Two upright plates, 80 mm apart, form the column of a walk-behind glass lifter. They carry its boom and lift cylinder. Design the plate; 300 are needed a year.

Datum: ground under the front axle, x rearward, z up (mm).

- Boom pivot: boss of 50 diameter at (864, 1185). The boom's underside turns past 35 from this axis.
- Cylinder's foot: 30 pin at (580, 344).
- Load per plate: 30 kN up and 0.8 kN forward at the pivot; 30 kN down at the foot.
- It stands on a floor at z 180 ahead of x 735, and behind that in a box: floor z 291, back x 1127, lower rear corner cut 82 at 45°.
- Deck underside z 754, starting at x 807.
- M16 ballast rods at (800, 400) and (1060, 510).
- M5 screws at (943, 666), (1107, 666), (774, 650), (842, 650), (1060, 738); six M3 at x 773, 848, 923 and z 613, 703.
- Cable bundles, 60 × 25, cross at (860, 732) and (686, 420).

Boom, cylinder and ballast all pull on this plate, so one piece joins them and no weld but the pivot boss's own lies between pivot and foot. It is laser-cut from 10 mm S355, which also places every hole.

The deck starts at x 807 but the pivot is at 864, so the column leans 14.5° and passes ahead of the deck. It is 100 mm wide. At deck level its centre is 109 mm ahead of the pivot and 423 below: 30 × 0.109 + 0.8 × 0.423 = 3.6 kN m. Over 16,700 mm³ that is 216 MPa, plus 30 of direct pull: about 245 of 355 MPa. That pull peaks at the inside corner between column and deck, at (804, 754). Left sharp, the corner would more than double it, past 355, and repeated lifts would crack the plate; a radius of 20 would still raise it about 1.5 times, to 370. So the corner has a radius of 40, which holds the rise to about 1.3 times: 320 of 355 MPa. The curve meets the deck's line at x 856, so the deck's designer is asked for a slot 11 wide over each plate, from the deck's edge at x 807 back to 857.

The crown has a radius of 33, which leaves 2 mm under the boom. Below the deck the plate widens to fill the box, follows its cut corner and runs forward to the foot. The foot pin's hole is opened in line after welding. Unit screws go into tapped holes, and the cable openings are 70 × 32 with rounded corners.

The model, in CadQuery:

```python
"""Mast plate. One plate takes the boom's pivot, the lift cylinder's foot and the ballast.

Drawn flat from the brief's datum: x is rearward, y is the brief's z (up), and the thickness runs along z.
"""

import math
import cadquery as cq

FRAME_Z = 170
FLOOR_T = 10
FLOOR_TOP = FRAME_Z + FLOOR_T
BULKHEAD_X, BULKHEAD_T = 725, 10
BOX_X, BOX_END = BULKHEAD_X + BULKHEAD_T, 1133
BOX_Z0 = 285
BOX_Z1 = 762
BOX_CHAMFER = 86
TAIL_T = 6
DECK_T = 8
BOX_FLOOR, DECK_Z = BOX_Z0 + TAIL_T, BOX_Z1 - DECK_T
PIVOT = (864, 1185)
MAST_LEAN = 14.5
MAST_W = 100
MAST_T = 10
MAST_TOP_R = 33
HEEL_R = 40  # leads the column's pull round the inside corner at the deck, which needs a slot to clear it
BOSS_D = 50
KEEL_X = 520
LIFT_FOOT = (580, 344)
TIE_RODS = [(800, 400), (1060, 510)]
PIN_D = 30
SEAT_SINK = 1
INVERTER_AT = (1025, 666)
CONTACTOR_AT = (808, 650)
BOARD_AT = (848, 658)
EARTH_AT = (1060, 738)
INVERTER_FEET = 82
CONTACTOR_FEET = 34
BOARD_W = 160
BOARD_H = 100
BOARD_EDGE = 5
BOARD_HOLES = [(x * (BOARD_W / 2 - BOARD_EDGE), y * (BOARD_H / 2 - BOARD_EDGE)) for x in (-1, 0, 1) for y in (-1, 1)]
CABLE_WINDOW = (860, 732)
HOSE_WINDOW = (686, 420)
MAST_WINDOW_SIZE = (70, 32, 14)


def sin(angle):
    return math.sin(math.radians(angle))


def cos(angle):
    return math.cos(math.radians(angle))


def tan(angle):
    return math.tan(math.radians(angle))


def polar(radius, angle, centre=(0, 0)):
    return centre[0] + radius * cos(angle), centre[1] + radius * sin(angle)


def bearing_to(start, end):
    return math.degrees(math.atan2(end[1] - start[1], end[0] - start[0]))


def meet(first, a, second, b, hand):
    """The point that is a from the first and b from the second, left (1) or right (-1) of the line between them."""
    span = math.dist(first, second)
    return polar(a, bearing_to(first, second) + hand * math.degrees(math.acos((a * a + span * span - b * b) / (2 * a * span))), first)


def mast_point(down, back):
    return polar(back, -MAST_LEAN, polar(down, -90 - MAST_LEAN, PIVOT))


back, slope = BOX_END - TAIL_T, BOX_CHAMFER - TAIL_T * (1 - tan(22.5))
heel = mast_point((mast_point(0, MAST_W / 2)[1] - DECK_Z) / cos(MAST_LEAN), MAST_W / 2)
shoulders = [mast_point(15, u * MAST_W / 2) for u in (1, -1)]
reach = math.sqrt(math.dist(PIVOT, shoulders[0]) ** 2 - MAST_TOP_R**2)
crown = [meet(PIVOT, MAST_TOP_R, shoulder, reach, hand) for shoulder, hand in zip(shoulders, (1, -1))]

# corners are (x, y) or (x, y, radius)
rear = [(KEEL_X, FLOOR_TOP), (BOX_X, FLOOR_TOP), (BOX_X, BOX_FLOOR), (back - slope, BOX_FLOOR, 16), (back, BOX_FLOOR + slope, 16), (back, DECK_Z), (*heel, HEEL_R),
        (*shoulders[0], 20), crown[0]]
front = [(*shoulders[1], 20), (*mast_point(770, -MAST_W / 2), 60), (KEEL_X, LIFT_FOOT[1] + 45, 30)]

plate = (
    cq.Workplane("XY")
    .polyline([corner[:2] for corner in rear])
    .threePointArc(mast_point(-MAST_TOP_R, 0), crown[1])
    .polyline([corner[:2] for corner in front], includeCurrent=True)
    .close()
    .extrude(MAST_T)
)
for x, y, radius in (corner for corner in rear + front if len(corner) == 3):
    plate = plate.edges(cq.selectors.NearestToPointSelector((x, y, MAST_T / 2))).fillet(radius)

plate = (
    plate.faces(">Z").workplane(origin=(0, 0, MAST_T))
    .pushPoints([PIVOT]).hole(BOSS_D + 0.4)
    .pushPoints([LIFT_FOOT]).hole(PIN_D)
    .pushPoints(TIE_RODS).hole(17.5)
    .pushPoints([EARTH_AT, *((x + u * feet, z) for (x, z), feet in ((INVERTER_AT, INVERTER_FEET), (CONTACTOR_AT, CONTACTOR_FEET)) for u in (-1, 1))]).hole(5)
    .pushPoints([(BOARD_AT[0] + u, BOARD_AT[1] + v) for u, v in BOARD_HOLES]).hole(3)
)

window_w, window_h, window_r = MAST_WINDOW_SIZE
windows = (
    cq.Workplane("XY")
    .pushPoints([CABLE_WINDOW, HOSE_WINDOW])
    .rect(window_w, window_h)
    .extrude(MAST_T)
    .edges("|Z")
    .fillet(window_r)
)
plate = plate.cut(windows)

# lead-in at both ends of the lift pin's seat
seat = cq.selectors.BoxSelector(
    (LIFT_FOOT[0] - 1, LIFT_FOOT[1] - 1, -1),
    (LIFT_FOOT[0] + 1, LIFT_FOOT[1] + 1, MAST_T + 1),
)
result = plate.edges(seat).chamfer(SEAT_SINK)
```
